This is the junction of an oil level gauge with a sampling valve. Datum: the point where the horizontal pipe axis crosses the upright sight axis.

Two nipples enter from opposite sides on the pipe axis, 3/8-18 NPT and 1/4-18 NPT. Each is made up 8 mm, and its end stops 3.1 mm from the datum. A 5.5 mm tube runs through the first and ends inside the second. Oil arrives round it and must rise into a glass of 8 mm bore.

The glass stands on an 11.5 mm rubber gasket, whose seat is 10.8 mm above the datum and whose lip enters an 8 mm hole. Round it screws a guard tube, M16 x 0.75. The tube's foot is 11.2 mm up, +/-0.4, and has a 45 degree cone, 13.2 to 14.8 mm across. An M3 x 4 set screw must lock it at any angle by that cone.

Loads: 100 N sideways, 164 mm up; 200 N sideways, 83 mm out along the pipe axis. Oil to 121 °C. 2,000 a year.

Two nipples on one axis and a guard tube square to them all screw in here, so I cut the tee from 7/8 inch square free-cutting brass bar: the flats give faces for the ports and a grip for a spanner. One end is turned to a 19.5 mm collar for the guard. Its 1.75 mm wall outside the M16 thread carries 14.4 Nm at about 36 MPa.

The ports are 13 mm deep from faces 22.2 mm apart, so they run into each other and form the oil chamber. A pipe tap would have no room to run out, so the tapers are chased. An 8 mm riser leads up from the chamber. Between the larger port and the gasket's seat 2.3 mm of brass remains.

The socket is 8.5 mm deep and threaded for 7.5. Its plain floor is the gasket's seat, cut in the same chucking as the thread so that the two are square. The set screw's hole slants up at 45 degrees from a spot face in the back, square to the guard's cone.

CAD program (CadQuery, mm):

```python
"""Tee."""

from math import radians, sqrt, tan
import cadquery as cq

INCH = 25.4
BREAK = 0.3  # edge break and lead-in


class Thread:
    def __init__(self, d, pitch, mouth=None, core=None):
        self.d, self.pitch, self.mouth, self.core = d, pitch, mouth, core


TAPER = 16
NPT_3_8 = Thread(17.1, INCH / 18, mouth=17.05, core=15.15)
NPT_1_4 = Thread(13.7, INCH / 18, mouth=13.62, core=11.7)
PORT_THREAD = 10
PORT_DEPTH = 13
M16 = Thread(16, 0.75, core=15.25)  # both ends of the guard
M3 = Thread(3, 0.5, core=2.5)  # the guard's set screw
BLOCK, FOOT_BEVEL, SHOULDER_BEVEL = 7 / 8 * INCH, 10, 20
COLLAR_D, COLLAR_H, COLLAR_R = 19.5, 8.2, 0.8
SOCKET_DEPTH, SOCKET_THREAD = 8.5, 7.5
SCREW_ON_D = 14.4
SCREW_PAST = 1.5
SPOT_D = 4
SPOT_AT = 3.5
FOOT_D = 13.2
GLASS_D = 11
GLASS_WALL = 1.5
COLLAR_TOP = BLOCK / 2 + COLLAR_H
GLASS_BORE = GLASS_D - 2 * GLASS_WALL
GUARD_FOOT = SOCKET_DEPTH - M16.pitch / 2  # half a turn off the socket's floor, so that the guard can be set to any angle
SCREW_TIP = cq.Plane(
    origin=(0, SCREW_ON_D / 2, COLLAR_TOP - GUARD_FOOT + (SCREW_ON_D - FOOT_D) / 2),
    xDir=(1, 0, 0),
    normal=(0, 1, -1),
)  # square to the foot's cone


def half_section(*corners):
    """The face that is revolved about z, from corners (diameter, z)."""
    return cq.Workplane("XZ").polyline([(d / 2, z) for d, z in corners]).close()


def pipe_port(thread):
    """The half section of a female pipe thread, from the mouth up: taper and relief."""
    return half_section((0, 0), (thread.mouth, 0), (thread.mouth - PORT_THREAD / TAPER, PORT_THREAD),
                        (thread.d, PORT_THREAD), (thread.d, PORT_DEPTH), (0, PORT_DEPTH))


half, corner, collar = BLOCK / 2, BLOCK / sqrt(2) + BREAK, COLLAR_D / 2

# Square bar, turned to a bevelled foot, a conical shoulder and the collar
tee = (
    cq.Workplane("XZ")
    .polyline([
        (0, -half),
        (half - BREAK, -half),
        (corner, (corner - half) * tan(radians(FOOT_BEVEL)) - half),
        (corner, half),
        (collar, half + (corner - collar) * tan(radians(SHOULDER_BEVEL))),
        (collar, COLLAR_TOP),
        (0, COLLAR_TOP),
    ])
    .close()
    .revolve()
    .edges("%CIRCLE")
    .edges(cq.selectors.RadiusNthSelector(0))
    .fillet(COLLAR_R)
    .intersect(cq.Workplane("XY").box(BLOCK, BLOCK, 2 * BLOCK))
)

# Threaded socket for the guard, whose floor seats the gasket, and the riser that feeds the glass
tee = (
    tee.faces(">Z").workplane(origin=(0, 0, COLLAR_TOP))
    .cboreHole(M16.core, M16.d, SOCKET_THREAD, SOCKET_DEPTH)
    .faces(">Z").workplane(origin=(0, 0, COLLAR_TOP))
    .hole(GLASS_BORE, COLLAR_TOP)
)

# Ports for the two nipples, with the oil chamber between them
for thread, way in (NPT_3_8, 1), (NPT_1_4, -1):
    port = pipe_port(thread).revolve().rotate((0, 0, 0), (0, 1, 0), -90 * way)
    tee = tee.cut(port.translate((way * half, 0, 0)))

# The set screw comes up from a spot face in the back
screw_hole = (
    cq.Workplane(SCREW_TIP).workplane(offset=-SCREW_PAST)
    .circle(M3.d / 2).extrude(SCREW_PAST + SPOT_AT + SPOT_D)
)
spot_face = cq.Workplane(SCREW_TIP).workplane(offset=SPOT_AT).circle(SPOT_D / 2).extrude(2 * SPOT_D)
tee = tee.cut(screw_hole).cut(spot_face)

result = tee
```
